The moving half of a telescopic leg is a hollow rod, with a ball screw turning inside it. A flange is welded to its foot and a plug into its top.

Heights are from the rod's foot:

- The flange's socket is 120.1 mm wide. The plug's spigot is 103.7 mm, and its shoulder lies 1,785 mm up.
- Guide bush and wiper run on a 120 mm f7 surface. Even in an emergency stop they come no lower than 440 mm.
- A ring on the screw's tip, 103.5 mm across, slides inside. At full stroke it comes down to 232 mm.
- The air inside must be able to leave below both.
- Push: 77 kN. At full stroke, the leg is 3.94 m long between its joints.
- Indoors, wiped and lightly greased; it must not rust.
- 12 a year.

Screw and tip ring fix the inside, and the bush fixes the outside: 120 × 104 mm, an 8 mm wall. The question is whether that is stiff enough.

Taking the whole leg as this tube, it would buckle at π² × 210,000 × 4.44 × 10⁶ / 3,941² = 590 kN, over seven times the 77 kN push. So no thicker wall is needed.

Two 20 mm vents, opposite each other and 100 mm above the foot, let the air out. There they stay below the tip ring over the whole stroke, and never reach the bush. They leave 2,495 mm² of section, which carries 77 kN at 31 MPa.

The rod is sawn from honed S355 tube, which welds well. Welding would spoil a finished surface, so the rod is ground and hard chromed only after flange and plug are on. That takes stock: the tube is bought 122 mm wide outside, 1 mm a side over size. Before welding, only its lowest 40 mm are turned to 120 mm, so that it enters the flange's socket.

CAD program (FreeCAD, mm):

```python
"""Piston rod."""

import FreeCAD as App
import Part
from FreeCAD import Vector

X = Vector(1, 0, 0)
Z = Vector(0, 0, 1)
LOW_R, LOW_GAP = 2790, 170  # lower joints: from the middle, and to each side of their station
UP_R, UP_GAP, UP_Z = 2280, 180, 2080  # upper joints
OVERRUN = 12  # from each end of the stroke to its stop
PLATE_T = 40
FOOT_T = 30
YOKE_SEAT = 145
PILOT_H = 6
LOW_Z = PLATE_T + FOOT_T + YOKE_SEAT


def spot(turn, out, side=0, z=0):
    """A point so far out from the middle and to the side, turned anticlockwise from -y."""
    return App.Rotation(Z, turn).multVec(Vector(side, -out, z))


LEG = (spot(60, UP_R, -UP_GAP, UP_Z) - spot(0, LOW_R, LOW_GAP, LOW_Z)).Length
BRAKE_HOUSING_L = 160
MOTOR_HOUSING_L = 270
CARRIER_L = 100
ROD_D, ROD_BORE, ROD_VENT_D, ROD_VENT_AT = 120, 104, 20, 100
ROD_SEAT = 12
ROD_PLUG_T = 15
PISTON_T = 60
CUP_WEB = 14
CUP_ROOM = 30
DAMPER_L = 189
DAMPER_SEAT = 30
HEAD_L = 85
HEAD_SOCKET = 45
S_MOTOR = YOKE_SEAT + BRAKE_HOUSING_L - PILOT_H
S_CARRIER = S_MOTOR + MOTOR_HOUSING_L
S_DAMPER = S_CARRIER + CARRIER_L - DAMPER_SEAT
S_STRIKE = S_DAMPER + DAMPER_L + OVERRUN
S_PISTON = S_STRIKE + CUP_WEB + CUP_ROOM
S_HEAD = LEG - YOKE_SEAT - HEAD_L
S_ROD_FLANGE = S_PISTON + PISTON_T
S_ROD, S_ROD_PLUG = S_ROD_FLANGE + ROD_SEAT, S_HEAD + HEAD_SOCKET - ROD_PLUG_T
ROD_L = S_ROD_PLUG - S_ROD

tube = Part.makeCylinder(ROD_D / 2, ROD_L).cut(Part.makeCylinder(ROD_BORE / 2, ROD_L))
vent = Part.makeCylinder(ROD_VENT_D / 2, ROD_D + 1, Vector(-ROD_D / 2 - 0.5, 0, ROD_VENT_AT), X)

result = tube.cut(vent)
Part.show(result)
```
